In a mapping drone the camera lies lens down above a plywood floor, and this part seats it so that it neither shifts nor picks up the motor's vibration. The camera's body is 113 mm across the aircraft, 65 mm fore and aft and 36 mm high, with corners of 8 mm radius; its underside must be held 10 mm above the floor, and its lens, 62 mm across and 4.5 mm off the body's middle, points down through a 65 mm hole in the floor. Two straps, 16 mm wide, run round camera, seat and floor and hold the camera down, but a launch at 15 g pushes up to 0.8 kg backward against this part. Customers lift the camera out after each flight; 150 are needed a year.

The seat has to grip gently, damp vibration and not scratch a rented camera, so I make it of closed-cell foam. It is routed from a block: the pocket and lens hole are simple cuts from above, and 150 a year do not repay a mould.

The pocket is 112 × 64 mm, 0.5 mm smaller than the camera on every side, so the foam holds by its own squeeze. Under the body lie 10.7 mm of foam, which the straps squeeze to about 10 mm, and which set its height. The walls rise another 10 mm, enough to locate the camera while leaving most of it free for the fingers. At 15 g, 0.8 kg pushes with 118 N on about 113 × 10 mm, or 0.1 MPa. The rear wall does not hold that alone. The push acts 5 mm up, and 590 N mm on a foot of 113 × 6.5 mm makes 0.74 MPa, about where light polyethylene foam tears; with a modulus of 1 to 2 MPa the wall leans 3 to 6 mm, and the lens has only 1.5 mm to the edge of the floor's hole. So the straps must be drawn to 60 N each: their four legs press with 240 N, and at a friction of 0.5 the foam under the body holds 120 N. Beside the floor's lens hole and its two windows of 20 × 52 mm, only about 2500 mm² of this foam bear on plywood, at 0.1 MPa. Light foam gives by a quarter at about half of that, so it must be a firm polyethylene foam of about 100 kg/m³, which has the modulus of 1 to 2 MPa. That sinks 0.5 to 1 mm, so the foam under the body is 10.7 mm thick and the whole seat 20.7 mm high: strapped down, the camera sits 9.7 to 10.2 mm above the floor, where 10 mm of foam would leave it at 9 to 9.5 mm. On it 0.8 kg swings at 85 to 120 Hz, which the motor passes at 5100 to 7200 rpm, so the first flight's pictures must be checked for blur.

The walls are nominally 6 mm thick, which makes the outside 125 × 77 mm. The lens hole is 63 mm, 0.5 mm clear all round, and is offset with the lens.

The part in build123d (millimetres):

```python
"""Camera cradle. Closed-cell foam that seats the camera snugly.
x = 0 is the lens's axis, y runs aft with the lens at y = 96, and z = 0 is the upper face of the floor."""

from build123d import *

BASE = (Align.CENTER, Align.CENTER, Align.MIN)
LENS_Y = 96
LENS_D = 62
PLY = 2
FLOOR_Z = 109
DECK_Z = FLOOR_Z + PLY
CAMERA = (113, 65, 36)
CAMERA_X = 4.5
CAMERA_Z = 121
CRADLE_WALL, CRADLE_H, CRADLE_GRIP = 6, 20.7, 0.5
CRADLE_SINK = 0.7  # how far the straps squeeze the foam under the camera


def about(middle, width):
    return middle - width / 2, middle + width / 2


def pad(x, y, radius=0, mode=Mode.ADD):
    """Sketches a rectangle between two values on each axis."""
    with Locations((sum(x) / 2, sum(y) / 2)):
        width, height = abs(x[1] - x[0]), abs(y[1] - y[0])
        RectangleRounded(width, height, radius, mode=mode) if radius else Rectangle(width, height, mode=mode)


def cradle_plans():
    """Outline and camera pocket of the cradle."""
    camera_x, camera_y = about(CAMERA_X, CAMERA[0]), about(LENS_Y, CAMERA[1])
    grown = lambda span: (span[0] - CRADLE_WALL, span[1] + CRADLE_WALL)
    with BuildSketch() as outline:
        pad(grown(camera_x), grown(camera_y), 8 + CRADLE_WALL)
    with BuildSketch() as pocket:
        pad(camera_x, camera_y, 8)
        offset(amount=-CRADLE_GRIP)
    return outline.sketch, pocket.sketch


outline, pocket = cradle_plans()
with BuildPart() as cradle:
    extrude(outline, CRADLE_H)
    extrude(pocket.moved(Pos(0, 0, CAMERA_Z - DECK_Z + CRADLE_SINK)), CRADLE_H, mode=Mode.SUBTRACT)
    with Locations((0, LENS_Y)):
        Cylinder(LENS_D / 2 + 0.5, CRADLE_H, align=BASE, mode=Mode.SUBTRACT)

result = cradle.part
```
